Seven fingers of a sack gripper's jaw have to be joined to the three levers that swing it. This part is the member between them.

Positions run along the jaw from its middle. The fingers are 20 wide and stand at 100 pitch from −300 to +300 on one side; each has two holes for M6 × 45 screws, 20 apart in height, heads outside. The screws reach 12 beyond the finger. The levers meet the opposite side with flat seats 20 wide at −225, +175 and +225, each with two M8 threads, also 20 apart in height and 18 deep.

At worst one jaw carries 290 N m about its pivot, spread over the fingers, and only the lever at +175 resists it. The others are just hinges. Keep weight down. 600 a year.

Torsion decides this part. Five of the seven fingers lie on one side of the lever that resists, so the bar carries 5/7 × 290 = 207 N m there.

A flat bar, 40 × 25, sees about 207,000 / (0.234 × 40 × 25²) = 35 MPa in shear, away from the holes. From the far finger to the lever it twists about 1°. I accept that for a soft sack. In 6061-T6 it weighs 1.7 kg.

Stock bar already has flat, parallel faces, so it is sawn to 630 and drilled, then powder-coated. The M6 threads are plugged for this, and the places under the fingers, the levers and the M8 heads are masked: powder would clog the threads, and creep under the clamped faces until the screws are slack. The length of 630 leaves 5 beyond the outer fingers.

The finger screws enter M6 threads 14 deep. The M8 screws for the levers pass right through 9 mm holes from the finger side. Their heads lie between the fingers, where a key reaches them, and both sets of holes are drilled from the same face.

The model, in CadQuery:

```python
"""Jaw bar."""

import math
import cadquery as cq

PITCH = {3: 0.5, 4: 0.7, 5: 0.8, 6: 1, 8: 1.25, 10: 1.5, 12: 1.75, 16: 2, 20: 2.5}
CLEAR = {3: 3.4, 4: 4.5, 5: 5.5, 6: 6.6, 8: 9, 10: 11, 12: 13.5, 16: 17.5, 20: 22}
SWING_X = 215
SWING_T = 20
BAR_L = 630
BAR_W = 25
BAR_H = 40
FINGERS = 7
FINGER_STEP = 100
TOGGLE_X = 175


def quad(x, y):
    return [(x, y), (-x, y), (-x, -y), (x, -y)]


def far(y, x=0, z=0):
    return cq.Plane((x, y, z), (1, 0, 0), (0, 1, 0))


def tapped(face, m, depth, at):
    """Tapped holes going depth into a face, each with its core drilled two pitches deeper."""
    r, core = m / 2, (m - PITCH[m]) / 2
    floor = -depth - 2 * PITCH[m]
    point = core * math.tan(math.radians(20))
    room = (
        cq.Workplane("XZ")
        .polyline([(0, 0), (r, 0), (r, -depth), (core, -depth), (core, floor), (0, floor - point)])
        .close()
        .revolve(360, (0, 0), (0, 1))
        .val()
    )
    return cq.Workplane(face).pushPoints(at).eachpoint(lambda loc: room.moved(loc), True)


BAR_SCREW = 10
FINGER_X = [FINGER_STEP * (k - FINGERS // 2) for k in range(FINGERS)]
FINGER_SCREWS = [(x, side * BAR_SCREW) for x in FINGER_X for side in (1, -1)]
SWING_SCREWS = quad(SWING_X + SWING_T / 2, BAR_SCREW) + [(TOGGLE_X, side * BAR_SCREW) for side in (1, -1)]

finger_screws = tapped(far(BAR_W / 2), 6, 14, FINGER_SCREWS)
arm_screws = (
    cq.Workplane(far(BAR_W / 2))
    .pushPoints(SWING_SCREWS)
    .circle(CLEAR[8] / 2)
    .extrude(-(BAR_W + 1))
)

result = cq.Workplane("XY").box(BAR_L, BAR_W, BAR_H).cut(arm_screws).cut(finger_screws)
```
